- Link between the shoulder and elbow drives of a welding robot; 1,500 a year.
- Datum: shoulder axis, z toward the elbow, y across. The elbow axis is parallel, at z = 600 mm.
- Both drive outputs face +y at y = 75. Shoulder: 135 mm spigot, eight M12 threads on a 100 mm circle, 8 mm dowel at x = 50. Elbow: 104 mm spigot, eight M8 on 80 mm, 8 mm dowel at x = 40.
- Neighbouring housings end at y = 68 and turn past the link.
- A 28 mm pipe runs along the elbow axis to y = 97 and needs a 40 mm seal. A 12 mm harness leaves it and runs down the +y side, shielded from spatter.
- Each drive output has a 5 mm grease way in its face: on the shoulder axis, and at x = −42, z = 600. Both need an outlet on the +y side, shut by an M6 screw.
- The link also takes two harness clips on M5 screws, an M4 earth screw and, on its −x flank, an M6 screw for equipment.
- End stops: two buffers at x = ±48, z = 145, and a bolt at z = 494, all facing −y.
- Peak torque: 1,150 N m at the shoulder, 660 N m at the elbow.
- The link's weight loads the shoulder drive.

Low weight and 1,500 pieces a year point to a sand casting in A356, milled at the joints. Wide ends take the bolt circles, and the waist narrows to 118 mm.

Pockets open toward the drives leave a lattice. On the other side a channel 42 mm wide and 43 mm deep takes the harness. It is open toward +y, so a steel plate of 84 × 260 mm on four M5 screws covers it from z = 205 to 465. Beyond the plate the harness lies bare, and needs a closed silicone-glass sleeve against spatter. A web of about 10 mm separates the central pockets from the channel.

The two outer walls at the waist are about 11 × 62 mm, centred 52 mm from the middle. Alone they give a section modulus of about 65,000 mm³, so 1,150 N m causes 18 MPa.

The hubs and stop bosses share one milled face at y = 70, 2 mm clear of the housings. Pilots centre the link. The dowels run in radial slots, so they fix only its angle. Sunk bolt seats leave 19.5 mm of metal under the M12 heads.

The model, in FreeCAD:

```python
"""Lower arm."""

import math
import FreeCAD as App
import Part
from FreeCAD import Vector

ARM_LENGTH = 600  # J2 to J3
STOCK = 3  # on machined faces of castings
DRAFT = 1.5
LEAD_IN = 0.5
SNUG = 0.02  # a dowel's play across its slot
DOWEL_FLOAT = 1  # of a clocking dowel along its slot, each way
PITCH = {3: 0.5, 4: 0.7, 5: 0.8, 6: 1, 8: 1.25, 10: 1.5, 12: 1.75, 16: 2, 20: 1.5, 25: 1.5, 32: 1.5}
CLEAR = {3: 3.4, 4: 4.5, 5: 5.5, 6: 6.6, 8: 9, 10: 11, 12: 13.5, 16: 18}  # ISO 273 medium, which has 17.5 for M16
WASHERS = {4: (9, 0.8), 6: (12, 1.6), 8: (16, 1.6), 10: (20, 2), 12: (24, 2.5)}  # outside, thickness; captive on their screws
J2_GEAR = dict(out=135, out_circle=100, out_bolt=12, out_angles=[22.5 + 45 * i for i in range(8)],
               dowel=(8, 20), dowel_at=(50, 0), grease_way=(0, 0))
J3_GEAR = dict(out=104, out_circle=80, out_bolt=8, out_angles=[22.5 + 45 * i for i in range(8)],
               dowel=(8, 20), dowel_at=(40, 0), grease_way=(-42, 0))
GROMMET_D = 54
ARM_FACE = 70
OUTPUT_FACE = 75
ARM_ROOT, ARM_WAIST, ARM_HEAD = 108, 59, 85  # half widths
LATTICE_FACE = 73  # hubs and stop bosses stand proud of it
ARM_BACK, ARM_HUB_BACK, J2_BOLT_SEAT, J3_BOLT_SEAT, J3_MOUTH = 135, 108, 94.5, 100.5, 97
CHANNEL_HALF, CHANNEL_FLOOR = 21, 92
ARM_CLIPS, ARM_CLIP_FACE = (215, 435), 110
ARM_BOSS_FACE, ARM_BOSS_SEAT, ARM_BOSS_SCREW = -ARM_WAIST - 5, -ARM_WAIST - 2.8, (90, 302)
J2_BUFFER = (48, 145)
J3_BUFFER = (0, 494)
ARM_POCKETS = [  # corners with their radius, and depth; those off the middle stand on both sides
    ([(-46, 478, 9), (0, 362, 9), (46, 478, 9)], 12),
    ([(-46, 208, 10), (46, 208, 10), (0, 328, 9)], 12),
    ([(-21, 117, 9), (21, 117, 9), (21, 199, 9), (-21, 199, 9)], 12),
    ([(49, 222, 6), (49, 468, 6), (7, 345, 40)], 14),
    ([(29, 168, 7), (62, 168, 7), (54, 199, 7), (29, 199, 7)], 32),
    ([(35, 108, 5), (91, 68, 5), (70, 124, 7), (35, 124, 5)], 30),
    ([(23, 487, 5), (55, 487, 6), (65, 533, 5), (23, 508, 5)], 24)]
ARM_TROUGH = [(48, 232, 5), (48, 458, 5), (29, 402, 12), (29, 288, 12)]


def polar(r, angle, at=(0, 0)):
    return at[0] + r * math.cos(math.radians(angle)), at[1] + r * math.sin(math.radians(angle))


def grid(dx, dy, at=(0, 0)):
    return [(at[0] + i * dx / 2, at[1] + k * dy / 2) for i, k in ((-1, -1), (1, -1), (1, 1), (-1, 1))]


def sign(way):
    return int(way[0] + "1")


def point(way, level, at=(0, 0)):
    """A point of the face square to an axis; `at` holds the other two coordinates in their order."""
    k = "XYZ".index(way[-1])
    return Vector(*at[:k], level, *at[k:2])


def spot(way, level, at=(0, 0)):
    """A place on that face, with z out of it."""
    return App.Placement(point(way, level, at), App.Rotation(Vector(0, 0, 1), point(way, sign(way))))


def rounded(corners):
    """The outline of a polygon with a radius at each corner."""
    corners = [(*c, 0)[:3] for c in corners]
    if sum(a[0] * b[1] - a[1] * b[0] for a, b in zip(corners, corners[1:] + corners[:1])) < 0:
        corners.reverse()
    circles = []
    for a, (x, y, r), b in zip(corners[-1:] + corners, corners, corners[1:] + corners[:1]):
        heading = math.degrees(math.atan2(y - a[1], x - a[0]))
        turn = (math.degrees(math.atan2(b[1] - y, b[0] - x)) - heading + 180) % 360 - 180
        r = math.copysign(r, turn)
        circles.append((*polar(r / math.cos(math.radians(turn / 2)), heading + 90 + turn / 2, (x, y)), r))
    return circles


def rect(x0, x1, y0, y1, r=0):
    return rounded([(x0, y0, r), (x1, y0, r), (x1, y1, r), (x0, y1, r)])


def disc(d, at=(0, 0)):
    return [(*at, d / 2)]


def corners_of(outline):
    """Each circle with the angle of the outward normal where the band meets it, and the angle that the band turns there."""
    normals = [math.degrees(math.atan2(b[1] - a[1], b[0] - a[0]) - math.acos((a[2] - b[2]) / math.dist(a[:2], b[:2]))) for a, b in zip(outline, outline[1:] + outline[:1])]
    return [(*c, on, (off - on) % 360 if c[2] > 0 else (off - on + 180) % 360 - 180) for c, on, off in zip(outline, normals[-1:] + normals, normals)]


def grown(outline, by, least=1):
    if len(outline) == 1:
        return [(*outline[0][:2], outline[0][2] + by)]
    circles = []
    for x, y, r, on, turn in corners_of(outline):
        new = max(r + by, min(least, r)) if r > 0 else min(r + by, -least) if r < 0 else 0
        circles.append((*polar((r + by - new) / max(math.cos(math.radians(turn / 2)), 0.1), on + turn / 2, (x, y)), new))
    return circles


def sketch(axis, level, outline):
    """The wire of an outline at a level of an axis."""
    if len(outline) == 1:
        circle = Part.Circle(point(axis, level, outline[0][:2]), point(axis, 1), outline[0][2])
        circle.XAxis = point(axis, 0, (0, -1))  # keeps the seam of the J2 hub within the gate
        return Part.Wire([circle.toShape()])
    arcs = [[polar(r, on + turn * f, (x, y)) for f in (0, 0.5, 1)] for x, y, r, on, turn in corners_of(outline)]
    edges = []
    for arc, following in zip(arcs, arcs[1:] + arcs[:1]):
        if math.dist(arc[0], arc[1]) > 1e-4:
            edges.append(Part.Arc(*[point(axis, level, p) for p in arc]).toShape())
        if math.dist(arc[2], following[0]) > 1e-4:
            edges.append(Part.LineSegment(point(axis, level, arc[2]), point(axis, level, following[0])).toShape())
    return Part.Wire(edges)


def slab(axis, outline, start, end, draft=0, edge=0):
    """Extrudes an outline between two levels of an axis; it narrows by the draft, and its far edge may be rounded."""
    along = point(axis, end - start)
    if draft:
        far = grown(outline, -abs(end - start) * math.tan(math.radians(draft)))
        piece = Part.makeLoft([sketch(axis, start, outline), sketch(axis, end, far)], True, True)
    else:
        piece = Part.Face(sketch(axis, start, outline)).extrude(along)
    if edge:
        far_face = max(piece.Faces, key=lambda f: f.CenterOfMass.dot(along))
        piece = piece.makeFillet(edge, far_face.Edges)
    return piece


def spun(corners):
    """Revolves a half section (r, z) about z."""
    section = Part.makePolygon([Vector(r, 0, z) for r, z in corners + corners[:1]])
    return Part.Face(section).revolve(Vector(0, 0, 0), Vector(0, 0, 1), 360)


def facing(way, level, area, stock=STOCK + 1):
    """An open face, milled flat over (x0, x1, y0, y1)."""
    return slab(way, rect(*area), level, level + sign(way) * stock)


def pocket(way, level, outline, depth):
    return slab(way, outline, level, level - sign(way) * depth)


def bore(way, level, at, d, depth, fit=False):
    """A round seat. fit: finished to H7, with a lead-in."""
    r = d / 2
    mouth = [(r, -LEAD_IN), (r + LEAD_IN, 0)] if fit else [(r, 0)]
    return spun([(0, 0), (0, -depth), (r, -depth), *mouth]).transformed(spot(way, level, at).toMatrix())


def drill(way, level, points, d, depth, kind="drill"):
    """kind: drill, tap, mark (pointed bottom) or sink (flat bottom)."""
    r, end = d / 2, -depth - 0.5
    if kind == "tap":
        core = (d - PITCH[d]) / 2
        tool = spun([(0, 0), (0, end - 2 * PITCH[d]), (core, end - 2 * PITCH[d]), (core, end), (r, end), (r, 0)])
    elif kind == "mark":
        tool = spun([(0, 0), (0, end - 0.3 * d), (r, end), (r, 0)])
    else:
        tool = Part.makeCylinder(r, -end, Vector(0, 0, end))
    return Part.makeCompound([tool.transformed(spot(way, level + sign(way) * 0.5, p).toMatrix()) for p in points])


def grease_port(way, level, points, depth):
    """Spot face, M6 thread and the channel behind it."""
    return [drill(way, level + 4 * sign(way), points, 12, 4, "sink"), drill(way, level, points, 6, 8, "tap"), drill(way, level, points, 5, depth)]


def zero_mark(way, level, at, depth=1.5):
    """At each joint two of these face each other at 0 degrees; they tell the motor's turn for mastering"""
    return drill(way, level, [at], 3, depth, "mark")


def earth_hole(way, level, at):
    return drill(way, level, [at], 4, 8.5, "tap")


def holes(d, points):
    return [disc(d, p) for p in points]


def clip_reach(d):
    """A P-clip: from its screw to the bundle's middle, and that middle above the face."""
    return d / 2 + 8, d / 2 + 2


def output_bolts(g, at=(0, 0)):
    return [polar(g["out_circle"] / 2, angle, at) for angle in g["out_angles"]]


def dowel_slot(unit, way, level, at=(0, 0)):
    """Clocks a piece by a dowel. The slot points at the pilot or first dowel, so that this alone centres the piece."""
    (d, length), (x, y) = unit["dowel"], unit["dowel_at"]
    ends = [polar(math.hypot(x, y) + side * DOWEL_FLOAT, math.degrees(math.atan2(y, x)), at) for side in (-1, 1)]
    return pocket(way, level, [(*p, (d + SNUG) / 2) for p in ends], length / 2 + 1)


ARM_CLIP = 12
ARM_SIDE = [(ARM_WAIST + 300, 262, -300), (ARM_WAIST + 120, 452, -120)]
ARM_OUTLINE = [(0, 0, ARM_ROOT), *ARM_SIDE, (0, ARM_LENGTH, ARM_HEAD), *[(-x, z, r) for x, z, r in ARM_SIDE[::-1]]]
ARM_PLATE_SCREWS = grid(64, 230, (0, 335))
J3_AT = (0, ARM_LENGTH)
BUFFERS = [J2_BUFFER, (-J2_BUFFER[0], J2_BUFFER[1])]
ARM_EARTH, ARM_EARTH_FACE = (9, 345), 114
ARM_OUTLETS = [J2_GEAR["grease_way"], (J3_GEAR["grease_way"][0], ARM_LENGTH)]


def both_sides(corners):
    return [corners] if corners[0][0] < 0 else [corners, [(-x, z, r) for x, z, r in corners]]


def lower_arm_casting():
    face, pads = LATTICE_FACE, [disc(2 * ARM_ROOT - 12), disc(2 * ARM_HEAD - 12, J3_AT), rect(-18, 18, J3_BUFFER[1] - 13, J3_BUFFER[1] + 18, 3), *holes(38, BUFFERS)]
    casting = slab("Y", ARM_OUTLINE, face, ARM_BACK + 1, DRAFT)
    casting = casting.common(slab("X", rounded([(face - 1, -120), (ARM_HUB_BACK, -120), (ARM_HUB_BACK, 90, 80), (ARM_BACK, 190, 80), (ARM_BACK, 470, 60), (ARM_HUB_BACK, 535, 40), (ARM_HUB_BACK, 700), (face - 1, 700)]), -120, 120))
    flanks = []
    for f in casting.Faces:
        u0, u1, v0, v1 = f.ParameterRange
        if abs(f.normalAt((u0 + u1) / 2, (v0 + v1) / 2).y) < 0.1:
            flanks += f.Edges
    casting = casting.makeFillet(8, [e for e in flanks if min(v.Y for v in e.Vertexes) > ARM_HUB_BACK - 1])
    for pad in pads:
        casting = casting.fuse(slab("Y", pad, face, ARM_FACE - STOCK, 3))
    casting = casting.fuse(slab("Y", rect(ARM_BOSS_FACE, 8 - ARM_WAIST, 290, 314, 5), face, face + 34, DRAFT, 3))  # boss on the rear flank
    casting = casting.removeSplitter()
    for corners, depth in [*ARM_POCKETS, (ARM_TROUGH, 50)]:
        for side in both_sides(corners):
            casting = casting.cut(slab("Y", rounded(side), face, ARM_FACE + depth, 2, 2.5))
    casting = casting.cut(slab("Y", rect(-CHANNEL_HALF, CHANNEL_HALF, 120, 520, 16), ARM_BACK, CHANNEL_FLOOR, 2, 4))  # cable channel
    for z in ARM_CLIPS:
        casting = casting.fuse(slab("Y", rect(-26, 26, z - 10, z + 10), CHANNEL_FLOOR - 1, ARM_CLIP_FACE, 4))
    casting = casting.fuse(slab("Y", disc(14, ARM_EARTH), CHANNEL_FLOOR - 1, ARM_EARTH_FACE + 2, 4))
    return casting.removeSplitter()


ARM_CLIP_X = -5
LOWER_ARM_CUTS = [
    # hubs and bosses
    facing("-Y", ARM_FACE, (-ARM_ROOT - 2, ARM_ROOT + 2, -ARM_ROOT - 2, ARM_LENGTH + ARM_HEAD + 2)),
    # rest of the gate
    pocket("-Y", ARM_FACE, rect(-36, 36, -ARM_ROOT - 14, 12 - ARM_ROOT, 8), LATTICE_FACE - ARM_FACE),
    # J2 pilot, J3 pilot
    bore("-Y", ARM_FACE, (0, 0), J2_GEAR["out"], OUTPUT_FACE - ARM_FACE, True),
    bore("-Y", ARM_FACE, J3_AT, J3_GEAR["out"], OUTPUT_FACE - ARM_FACE, True),
    # seal seat, cable way
    bore("-Y", OUTPUT_FACE, J3_AT, 40, 7.5, True),
    bore("-Y", OUTPUT_FACE + 7.5, J3_AT, 34, 27),
    dowel_slot(J2_GEAR, "-Y", OUTPUT_FACE),
    dowel_slot(J3_GEAR, "-Y", OUTPUT_FACE, J3_AT),
    # buffer screws, stop bolt
    drill("-Y", ARM_FACE, BUFFERS, 10, 20, "tap"),
    drill("-Y", ARM_FACE, [J3_BUFFER], 12, 26, "tap"),
    # cable mouth
    bore("+Y", ARM_HUB_BACK + 1, J3_AT, GROMMET_D, ARM_HUB_BACK + 1 - J3_MOUTH),
    # bolt seats and bolts of J2 and J3
    *[cut for g, at, seat in ((J2_GEAR, (0, 0), J2_BOLT_SEAT), (J3_GEAR, J3_AT, J3_BOLT_SEAT)) for cut in (
        drill("+Y", ARM_HUB_BACK, output_bolts(g, at), WASHERS[g["out_bolt"]][0] + 2, ARM_HUB_BACK - seat, "sink"),
        drill("+Y", seat, output_bolts(g, at), CLEAR[g["out_bolt"]], seat - OUTPUT_FACE + 1))],
    *grease_port("+Y", ARM_HUB_BACK - 2, ARM_OUTLETS, ARM_HUB_BACK - OUTPUT_FACE - 1),
    # earth seat
    drill("+Y", ARM_EARTH_FACE + 2, [ARM_EARTH], 13, 2, "sink"),
    earth_hole("+Y", ARM_EARTH_FACE, ARM_EARTH),
    # plate screws, clip screws
    drill("+Y", ARM_BACK, ARM_PLATE_SCREWS, 5, 10, "tap"),
    drill("+Y", ARM_CLIP_FACE, [(ARM_CLIP_X + clip_reach(ARM_CLIP)[0], z) for z in ARM_CLIPS], 5, 10, "tap"),
    # equipment screw seat
    bore("-X", ARM_BOSS_FACE, ARM_BOSS_SCREW, 13, ARM_BOSS_SEAT - ARM_BOSS_FACE)]
LOWER_ARM_HOLES = [drill("-X", ARM_BOSS_SEAT, [ARM_BOSS_SCREW], 6, 7.5, "tap"),  # equipment hole
                   zero_mark("+X", ARM_ROOT, (LATTICE_FACE + 4, 0)), zero_mark("-X", -ARM_HEAD, (LATTICE_FACE + 4, ARM_LENGTH))]

piece = lower_arm_casting()
for feature in LOWER_ARM_CUTS + LOWER_ARM_HOLES:
    piece = piece.cut(feature)

result = piece.removeSplitter()
Part.show(result)
```
